Please design the post that ties together the two upright side plates of a small racing quadcopter. The plates are 2 mm thick, their inner faces are 20 mm apart, and an M3 button-head screw, 6 mm long, comes through each from outside on the post's axis.

Two are fitted per craft, so 12,000 a year. One has an antenna strapped to it by a cable tie and must not let the tie creep round. The other lies across a sleeved battery lead 3.4 mm thick, whose groove floor is 5.5 mm below the post's axis; it should grip the lead firmly without crushing it. The screws are undone for repairs, and the craft lands hard, in dust and grass. Keep it light.

Hexagon bar, 5 mm across flats, answers both side jobs. A flat 2.5 mm below the axis leaves 3 mm for the 3.4 mm lead, a squeeze of 12%, and the corners stop a cable tie from turning.

I use 6061-T6 aluminium, because the threads must stand repeated repairs with only 1 mm of wall between an M3 thread and the flat. The bar is sawn, then faced to 20 mm, since that length sets the gap between the plates. Each end is drilled and tapped.

A 6 mm screw through a 2 mm plate enters 4 mm, and the thread is 5.5 mm deep, so the screw clamps before it bottoms. The drill goes 2 mm further to give the tap room. The two holes stop short of each other and leave about 3.5 mm solid in the middle. The outer corners are chamfered at both ends. Black anodising finishes it.

CAD program (CadQuery, mm):

```python
"""Cross post."""

import math
import cadquery as cq

CAGE_GAP = 20
POST_AF = 5
POST_THREAD = 3
POST_DRILL = 2.5
POST_THREAD_L, POST_DRILL_L = 5.5, 7.5


def turned(profile):
    """A closed (radius, height) outline, revolved about z."""
    return cq.Workplane("XZ").polyline(profile).close().revolve(360, (0, 0, 0), (0, 1, 0))


corner = POST_AF / math.sqrt(3)
point = POST_DRILL / 2 / math.tan(math.radians(59))
mouth, thread, floor = CAGE_GAP / 2, CAGE_GAP / 2 - POST_THREAD_L, CAGE_GAP / 2 - POST_DRILL_L

chamfer = turned([(POST_AF / 2 - 0.1, mouth), (POST_AF / 2 + 0.5, mouth), (POST_AF / 2 + 0.5, mouth - 0.6)])
bore = turned([(0, mouth), (POST_THREAD / 2 + 0.1, mouth), (POST_THREAD / 2, mouth - 0.1), (POST_THREAD / 2, thread), (POST_DRILL / 2, thread), (POST_DRILL / 2, floor), (0, floor - point)])

post = (
    cq.Workplane("XY")
    .workplane(offset=-CAGE_GAP / 2)
    .polygon(6, 2 * corner)
    .extrude(CAGE_GAP)
    .cut(chamfer)
    .cut(bore)
    .cut(chamfer.mirror("XY"))
    .cut(bore.mirror("XY"))
)

result = post
```
